- The suction pad of a glass lifter: it seals on wet or dry glass and carries its share of the pane.
- Behind it is a cast back plate: a disc 204 across and 3.5 thick, with a drum 157.5 across that rises to 18 and six bosses, 13 across, centred 77 out on its rim: one in line with the port, one opposite, and one 45 degrees to either side of each. The joint must be airtight.
- Air leaves through a port 57 off the centre, behind a pressed-in filter screen 24 across.
- Working vacuum: 54 kPa.
- Load: 0.78 kN, straight off the glass or along it; 1.56 kN if half the pads lose vacuum.
- The pad must still pull over its whole face when pressed flat on the glass.
- Pads sit as close as 314 mm, centre to centre.
- Outdoors; 2,400 a year.

Pads 314 apart leave room for 305 across. The flat face inside the lip is 236 wide, so 54 kPa gives 2.36 kN. That is 3.0 times the normal load off the glass and 1.5 times the load with half the pads lost. Along the glass, friction decides, and that has to be tested. The load needs a coefficient of 0.33, and 0.66 with half the pads lost. Handbooks give suction pads about 0.5 on dry glass and 0.2 to 0.3 on wet. At 0.5 the pad holds 1.18 kN, too little with half the pads lost; at 0.2 to 0.3 it holds 0.47 to 0.71 kN, too little even with all of them. So the pad as drawn misses its load along the glass. Until tests on wet glass show 0.66, it must not carry an upright pane alone: the lifter needs supports under the pane's lower edge that take its whole weight.

Natural rubber is moulded and cured round the back plate. It does not bond to bare metal, so the plate is first blasted and coated with a rubber-to-metal bonding agent. That makes the joint airtight without clamps. Outdoors, ozone cracks plain natural rubber, so the compound needs an antiozonant that does not stain glass. There is 4 mm of rubber in front of the plate.

The lip stands 8 mm ahead of the face and is 2.5 thick at its rim, so it bends to the glass before the face arrives. Once the face lies flat, it could seal off its own port. Four ring grooves, 1.5 deep, and twelve radial channels keep the air path open. The second ring runs through the port, and six channels run out onto the lip. The port is 23.4 wide, to grip the screen.

CAD program (build123d, mm):

```python
"""Pad."""

import math
from build123d import *

pad_d, pad_t, pad_back_d, pad_face_z, pad_face_d, pad_lip, pad_lip_w = 305, 30, 222, 8, 236, 2.5, 10
pad_rings, pad_ring_w, pad_ring_deep = (28, 57, 84, 104), 3, 1.5  # the second runs through the port
pad_channels, pad_channel_w, pad_channel_deep, pad_channel_end = 6, 2.5, 1.2, 136  # they keep the whole face open to the port
port_y = 57
screen_hole = 23.4
pad_bolt_r = 77
pad_bolt_angles = (45, 90, 135, 225, 270, 315)
back_z = 12
back_d = 204
back_floor = 3.5
back_wall = 3.5
back_boss = 13
back_h = pad_t - back_z
draft = 2
gate_w = 36


def polar(centre, r, angle):
    return centre + Vector(r, 0).rotate(Axis.Z, angle)


UP = (Align.CENTER, Align.CENTER, Align.MIN)


def turned(profile):
    """A body of revolution about z from (radius, height) points."""
    with BuildPart() as body:
        with BuildSketch(Plane.XZ):
            Polygon(*profile, align=None)
        revolve(axis=Axis.Z)
    return body.part


PAD_BOLTS = [polar(Vector(), pad_bolt_r, a) for a in pad_bolt_angles]
LEAN = math.tan(math.radians(draft))


def gated_disc(d, t):
    """A drafted disc with a flat for the gate."""
    with BuildPart() as disc:
        Cone(d / 2, d / 2 - 2 * LEAN * t, t, align=UP)
        split(bisect_by=Plane((math.sqrt(d**2 - gate_w**2) / 2, 0, 0), z_dir=(-1, 0, -LEAN / 2)))
    return disc.part


def boss(d, h):
    Cone(d / 2 + LEAN * h, d / 2, h, align=UP)


def back_plate_outside():
    """All that the rubber is moulded round."""
    with BuildPart() as part:
        add(gated_disc(back_d, back_floor))
        boss(2 * pad_bolt_r + back_wall, back_h)
        with Locations(*PAD_BOLTS):
            boss(back_boss, back_h)
    return part.part


PAD_FACE = [(0, pad_face_z), *[p for r in pad_rings for p in ((r - pad_ring_w / 2, pad_face_z), (r, pad_face_z + pad_ring_deep), (r + pad_ring_w / 2, pad_face_z))],
            (pad_face_d / 2, pad_face_z), (pad_d / 2 - pad_lip_w, pad_lip), (pad_d / 2 - pad_lip_w + 2, 0.8), (pad_d / 2 - 2, 0), (pad_d / 2, 0)]
PAD_BACK = [(pad_d / 2, pad_lip), (pad_back_d / 2 + 3, pad_t - 2.5), (pad_back_d / 2, pad_t), (0, pad_t)]


def face_channels():
    """One set crosses the three inner rings and the port; the other lies between them, goes on outward and runs out on the lip."""
    floor, root = pad_face_z + pad_channel_deep, pad_face_d / 2
    run_out = pad_face_z - (pad_face_z - pad_lip) * (pad_channel_end - root) / (pad_d / 2 - pad_lip_w - root)
    inner = [(pad_rings[0], pad_lip), (pad_rings[2], pad_lip), (pad_rings[2], floor), (pad_rings[0], floor)]
    outer = [(pad_rings[2], pad_lip), (pad_channel_end, pad_lip), (pad_channel_end, run_out), (root, floor), (pad_rings[2], floor)]
    with BuildPart() as channels:
        for k in range(2 * pad_channels):
            with BuildSketch(Plane.YZ.rotated((0, 0, 180 * k / pad_channels))):
                Polygon(*(outer if k % 2 else inner), align=None)
            extrude(amount=pad_channel_w / 2, both=True)
    return channels.part


with BuildPart() as part:
    add(turned(PAD_FACE + PAD_BACK))
    add(face_channels(), mode=Mode.SUBTRACT)
    with Locations((0, 0, back_z)):
        add(back_plate_outside(), mode=Mode.SUBTRACT)
    with Locations((0, port_y)):
        Hole(screen_hole / 2, back_z)

result = part.part
```
